A robot's upper arm is driven by a crank, and a weight behind the crank balances part of it. Datum: crank axis on the mid-plane, crank level; distances in mm.

- Holding moment: at least 2 kN·m.
- Fixing: crank flange 690 behind the axis; four M20 × 80 bolts at 112 each side, 50 above and 40 below; 49 of each bolt is taken up outside the weight.
- A rod, 64 wide and 92 deep, pivots 500 behind the axis and leans back to 20° above the crank.
- A levelling rod passes 375 to the right. Sideways sway reaches 6.
- The crank swings 23° down past the frame's floor, which is round behind: radius 320 about a vertical line 300 behind the axis, its top 365 below. A corner on the left reaches 520 behind the axis and 333 to the side.
- The frame turns over a fixed connector box, whose cover screws stand up to 636 below the axis.
- With the rod at 20°, the lower arm lies parallel to it through the crank axis. Two rubber buffers on its back, 40 to 96 to each side, reach 101 under its line, from 772 to 846 out.
- On the left is a balancer, 229 across and 300 from the middle. At its lowest, its axis runs from 287 behind and 114 below the crank axis to 1,203 behind and 438 above.
- On the right, 235 to 289 from the middle, is the link that holds the levelling rod's upper end. At its lowest, its round end, radius 54, has its centre 1,140 behind and 11 below the crank axis.
- Everything within 1,140 of the axis.
- The foundry wants walls under about 60.
- Sudden stops of about 3 g. 300 a year.

The job is mass far out, at low cost, so it is grey iron cast in sand. About 260 kg with its centre some 0.9 m behind the axis gives 260 × 9.81 × 0.9 = 2.3 kN·m.

A solid lump of this size would be far over the foundry's wall limit. One core, held through an opening at the rear, leaves walls of about 40 to 55 mm. At the two front pads the model still has 62 to 66 mm, and 65 to 69 mm as cast, with 3 mm to mill off. That is over the limit, so the core's front must come forward by 9 mm there before the weight is made. This leaves 56 to 60 mm as cast, and about 5 mm of iron behind the points of the bolt holes.

The neighbours shape the outside. A groove 90 to 104 mm wide along the top lets the rod lie down into the weight. The frame's floor is round behind, so there is free room lower down on both sides of it. The weight fills that with two wings that drop as they go outwards. They end 362 mm from the middle, which leaves 13 mm to the levelling rod, or 7 mm with full sway. At 23° down they pass about 20 mm above the connector box. With the rod at 20°, the weight stays about 40 mm under the lower arm's buffers, 30 mm from the balancer and 20 mm from the link's end.

Only two front pads are milled, where the flange bears. The M20 threads are 35 mm deep, and the bolts use 31. Two M12 threads on the front slope take lifting eyes. They are 230 mm up the slope, over the centre of mass, so the weight hangs nearly level. Nearer the flange, at 80 mm up, they would be about 140 mm ahead of the centre of mass. The weight would then tip front up by some 40° as it leaves the ground, and the crank can't swing down far enough to meet it.

The model, in CadQuery:

```python
"""Counterweight."""

import math
import cadquery as cq

DRAFT, STOCK = 1.5, 3
PITCH = {12: 1.75, 20: 2.5}
WEIGHT_X = -690
WEIGHT_BOLTS = [(y, z) for y in (-112, 112) for z in (50, -40)]
WEIGHT_PARTING, WEIGHT_WALL, LIFTING_EYES = -930, 52, (-100, 100)
WEIGHT_ROWS = {  # y: front top, ridge, rear top, rear, rear bottom, belly, front bottom
    135: [(-698, 92), (WEIGHT_PARTING, 196), (-1035, 172), (-1110, 30), (-1085, -140), (WEIGHT_PARTING, -150), (-704, -78)],
    245: [(-742, -18), (WEIGHT_PARTING, 78), (-1005, 70), (-1060, -30), (-1030, -180), (WEIGHT_PARTING, -190), (-786, -146)],
    365: [(-812, -66), (WEIGHT_PARTING, 24), (-962, 18), (-976, -110), (-952, -268), (WEIGHT_PARTING, -276), (-862, -270)]}


def right(y, x=0, z=0):
    return cq.Plane((x, y, z), (1, 0, 0), (0, -1, 0))


def front(x, y=0, z=0):
    return cq.Plane((x, y, z), (0, 1, 0), (1, 0, 0))


def rear(x, y=0, z=0):
    return cq.Plane((x, y, z), (0, -1, 0), (-1, 0, 0))


def outline(plane, corners):
    """A flat wire on the plane through corners (x, y, radius)."""
    points, arcs, edges = [cq.Vector(x, y, 0) for x, y, _ in corners], [], []
    for k, p in enumerate(points):
        radius = corners[k][2]
        a, b = (points[k - 1] - p).normalized(), (points[(k + 1) % len(points)] - p).normalized()
        half = math.acos(a.dot(b)) / 2
        leg, rise = radius / math.tan(half), radius / math.sin(half) - radius
        arcs.append((p + a * leg, p + (a + b).normalized() * rise if radius else None, p + b * leg))
    for (a, middle, b), (c, _, _) in zip(arcs, arcs[1:] + arcs[:1]):
        if middle is not None:
            edges.append(cq.Edge.makeThreePointArc(a, middle, b))
        edges.append(cq.Edge.makeLine(b, c))
    return cq.Wire.assembleEdges(edges).moved(plane.location)


def boss(plane, width, height, r, length, draft=DRAFT):
    """A drafted extrusion of a rounded rectangle."""
    shape = cq.Sketch().rect(width, height).vertices().fillet(r)
    return cq.Workplane(plane).placeSketch(shape).extrude(length, taper=draft)


def tapped(size, depth):
    """A tapped hole that enters at z = 0, with its drilled core and point."""
    r, core = size / 2, round(size - PITCH[size] + 0.01, 1) / 2
    drilled = depth + 3 * PITCH[size]
    return (cq.Workplane("XZ")
            .polyline([(0, 0), (r, 0), (r, -depth), (core, -depth), (core, -drilled),
                       (0, -drilled - core / math.tan(math.radians(59)))])
            .close()
            .revolve(360, (0, 0, 0), (0, 1, 0)))


def placed(tool, planes):
    """A copy of the tool at each plane."""
    return cq.Workplane("XY").newObject([tool.val().moved(plane.location) for plane in planes])


WEIGHT_SPOTS = [p for y in (-337, 337) for p in (front(-843, y, -208), rear(-968, y, -208))]  # flats cast into the wings, on which the drill starts square
WEIGHT_JIG = WEIGHT_SPOTS + [front(WEIGHT_X - 5, y, -40) for y in (-45, 0, 45)]
(BROW_X, BROW_Z), (RIDGE_X, RIDGE_Z) = WEIGHT_ROWS[135][:2]
WEIGHT_SLOPE = cq.Plane((BROW_X, 0, BROW_Z), (BROW_X - RIDGE_X, 0, BROW_Z - RIDGE_Z), (RIDGE_Z - BROW_Z, 0, BROW_X - RIDGE_X))


def weight_loft(rows, edge):
    """The counterweight's facets through side views at each y, sharp only on the parting."""
    stations = [(-y, rows[y]) for y in reversed(list(rows))] + list(rows.items())
    wires = [outline(right(y), [(x, z, 0 if x == WEIGHT_PARTING else edge) for x, z in row]) for y, row in stations]
    return cq.Workplane(obj=cq.Solid.makeLoft(wires, True))


def rod_groove(more=0):
    rows = ((WEIGHT_X + 10, -5, 52), (WEIGHT_PARTING, 70, 45), (-1130, 58, 52))
    wires = []
    for x, z, half in rows:
        w, r = half + more, 20 + more
        wires.append(outline(front(x), [(-w, z - more, r), (w, z - more, r), (w, 400, r), (-w, 400, r)]))
    return cq.Workplane(obj=cq.Solid.makeLoft(wires, True))


def counterweight_body():
    tip = max(WEIGHT_ROWS) - 3
    body = weight_loft(WEIGHT_ROWS, 18).cut(rod_groove())
    rim = boss(rear(-1070, 0, -40), 210, 132, 60, 42).faces("<X").edges().fillet(3)  # rim of the core's opening
    body = body.union(rim)
    for way in (1, -1):
        end = (cq.Workplane("XY", origin=(0, 0, -300))
               .polyline([(WEIGHT_PARTING, way * tip), (WEIGHT_PARTING + 200, way * (tip - 7)),
                          (WEIGHT_PARTING, way * (tip + 40)), (WEIGHT_PARTING - 200, way * (tip - 7))])
               .close()
               .extrude(400))
        body = body.cut(end).union(boss(front(WEIGHT_X - 30, way * 104, 5), 68, 148, 14, 30 + STOCK))
    spot = cq.Workplane(obj=cq.Solid.makeCone(13 - 20 * math.tan(math.radians(5)), 13, 20)).faces("<Z").edges().fillet(3)
    return body.cut(placed(spot, WEIGHT_SPOTS))


def counterweight_rooms():
    """The foundry's iron walls end at 60, so the weight is cored from behind."""
    rows = {120: [(-752, 58), (WEIGHT_PARTING, 140), (-1002, 124), (-1056, 20), (-1040, -90), (WEIGHT_PARTING, -97), (-756, -38)],
            225: [(-800, -38), (WEIGHT_PARTING, 34), (-978, 30), (-1012, -30), (-992, -124), (WEIGHT_PARTING, -128), (-822, -96)],
            315: [(-852, -72), (WEIGHT_PARTING, -12), (-946, -16), (-956, -90), (-944, -186), (WEIGHT_PARTING, -188), (-884, -176)]}
    return (weight_loft(rows, 8)
            .cut(rod_groove(WEIGHT_WALL - 6))
            .union(boss(rear(-1000, 0, -40), 140, 64, 31, 150)))


body = counterweight_body()
rooms = counterweight_rooms()

fixture_hole = cq.Workplane("XY").circle(9 / 2).extrude(-89)
seat = boss(cq.Plane.XY(), 84, 164, 11, STOCK + 0.5, draft=0)
eyes = [cq.Plane(WEIGHT_SLOPE.toWorldCoords((-230, y, 0)), WEIGHT_SLOPE.xDir, WEIGHT_SLOPE.zDir)
        for y in LIFTING_EYES]  # over the centre of mass, so that it hangs nearly level

result = (body
          .cut(rooms)
          .cut(placed(fixture_hole, WEIGHT_JIG))
          .cut(placed(seat, [front(WEIGHT_X, y, 5) for y in (-104, 104)]))
          .cut(placed(tapped(20, 35), [front(WEIGHT_X, *at) for at in WEIGHT_BOLTS]))
          .cut(placed(tapped(12, 22), eyes)))
```
